- Holds and insulates the four sprung stabs, three phases and neutral, that plug a 100 A, 480 V unit into a busway outlet.
- Datum: inner face of the box's back, at the centre of its 43 x 106 mm window. The outlet's face is 21.5 mm behind.
- Stabs at 25 mm pitch along the window, each 24 x 21 mm at its back, seated 10 mm in front of the datum.
- A 14 mm copper post joins each stab to a strap 32 mm in front. Bolts pull stab, post and strap together.
- Straps are 16 x 3 mm with a 0.25 mm coat. Three leave across the window toward the breaker, the fourth along it past the end stab.
- M5 studs at ±17, ±72 mm. A lid seats 50 mm in front, with screws at ±15.5, ±56 mm.
- A shield ends 22.5 mm from centre on the breaker's side, from 9 mm in front of the datum.
- Plugging in pushes each stab with about 80 N (2 x 44 N x tan 42°, from a 25° lip and 17° of friction).
- Indoors; 2,000 a year.

Plastic under a bolted current joint creeps and the joint slackens. Each copper post therefore passes through the pocket's floor in a 15 mm hole, and the floor ends 0.2 mm short of the stab. The bolt clamps only metal, while the 6 mm floor takes the push of plugging in.

The base is pressed from glass-filled polyester, which insulates and keeps its shape when warm. Pockets open to the rear for the stabs and to the front for the bolts, so the mould needs no side cores. Walls of 2.6 mm and more separate the poles.

The 42 x 105 mm body passes the box's window with 0.5 mm all round. Its shroud reaches 21.5 mm back and seats on the outlet. A 52 x 160 mm flange, 4 mm thick, rests on the box's back over the four studs. The straps lie in channels with at least 0.5 mm around them for their coat. Four pillars take the lid's screws.

CAD program (FreeCAD, mm):

```python
"""Stab base. Each stab bears on the floor of its pocket and stands out of the shroud, which seats on the outlet; each strap lies in a channel."""

import math

import FreeCAD as App
import Part
from FreeCAD import Vector

THIN = 1.5
PLAY = 0.2
M5_HOLE = 5.5
PILOT = 3.8
TERMINAL_H = 18
PAN_H = 14
STAB_PITCH = 25
POST_D, POST_L = 14, 22
STABS = [STAB_PITCH * k for k in (1.5, 0.5, -0.5, -1.5)]
BASE, BASE_FLANGE, BASE_H, WALL = (42, 105), (52, 160), 50, 4
SHROUD_H, POCKET, POCKET_FLOOR = 21.5, (26.5, 22.4), 6
BASE_STUDS = [(x, z) for x in (17, -17) for z in (72, -72)]
RETAINER_SCREWS = [(x, z) for x in (15.5, -15.5) for z in (56, -56)]
STRAP_W = 16
STRAP_TAIL = 16.5
COAT_ROOM = 0.5  # on each side of a strap in the stab base, for its epoxy coat
PAN_TOP = THIN + PAN_H
STRAP_H = PAN_TOP + TERMINAL_H
STAB_SEAT = STRAP_H - POST_L - THIN + PLAY


def span(size, middle=0):
    """The two edges of a size about its middle."""
    return middle - size / 2, middle + size / 2


def window(xs, ys, z, r=0):
    """A rectangle from edge to edge, with corners of radius r."""
    (x0, x1), (y0, y1) = xs, ys
    if r == 0:
        corners = [(x0, y0), (x1, y0), (x1, y1), (x0, y1), (x0, y0)]
        return Part.makePolygon([Vector(x, y, z) for x, y in corners])
    centres = [(x1 - r, y1 - r), (x0 + r, y1 - r), (x0 + r, y0 + r), (x1 - r, y0 + r)]
    arcs = [
        Part.makeCircle(r, Vector(x, y, z), Vector(0, 0, 1), 90 * k, 90 * k + 90)
        for k, (x, y) in enumerate(centres)
    ]
    edges = []
    for k, arc in enumerate(arcs):
        following = arcs[(k + 1) % 4]
        edges += [arc, Part.makeLine(arc.Vertexes[-1].Point, following.Vertexes[0].Point)]
    return Part.Wire(edges)


def drafted(xs, ys, r, z, height, taper):
    """A block from z up, or down if height is negative, that narrows by the taper."""
    inset = abs(height) * math.tan(math.radians(taper))
    end = window(
        (xs[0] + inset, xs[1] - inset),
        (ys[0] + inset, ys[1] - inset),
        z + height,
        max(r - inset, 0),
    )
    return Part.makeLoft([window(xs, ys, z, r), end], True, True)


def core_pin(d, depth, x, y, z):
    """A moulded hole, with draft."""
    tip = d / 2 - depth * math.tan(math.radians(0.6))
    return Part.makeCone(d / 2, tip, depth, Vector(x, y, z), Vector(0, 0, -1))


seat, channel = STRAP_H - THIN - COAT_ROOM, STRAP_W / 2 + COAT_ROOM + 2 * PLAY

base = drafted(span(BASE_FLANGE[0]), span(BASE_FLANGE[1]), 6, 0, WALL, 1)
for height in BASE_H, -SHROUD_H:
    base = base.fuse(drafted(span(BASE[0]), span(BASE[1]), 3, 0, height, 0.6))
for x, z in RETAINER_SCREWS:
    base = base.fuse(Part.makeCone(6, 5.4, BASE_H, Vector(x, z, 0)))
base = base.removeSplitter()

cuts = []
for z in STABS:
    depth = BASE_H - STAB_SEAT - POCKET_FLOOR
    cuts.append(drafted(span(POCKET[0]), span(POCKET[1], z), 1.5, BASE_H, -depth, 0.6))

channels = [((-BASE[0], STRAP_TAIL + 1), (z - channel, z + channel)) for z in STABS[:3]]
channels.append(((-channel, channel), (-BASE[1], STABS[3])))
for xs, ys in channels:
    cuts.append(drafted(xs, ys, 0, BASE_H, seat - BASE_H, 1))

for z in STABS:
    cuts.append(drafted(span(POCKET[0]), span(POCKET[1], z), 1.5, -SHROUD_H, SHROUD_H + STAB_SEAT, 0.6))
for z in STABS:
    cuts.append(core_pin(POST_D + 1, POCKET_FLOOR, 0, z, STAB_SEAT + POCKET_FLOOR))
for x, z in BASE_STUDS:
    cuts.append(core_pin(M5_HOLE, WALL, x, z, WALL))
for x, z in RETAINER_SCREWS:
    cuts.append(core_pin(PILOT, 14, x, z, BASE_H))

for tool in cuts:
    base = base.cut(tool)

result = base.removeSplitter()
Part.show(result)
```
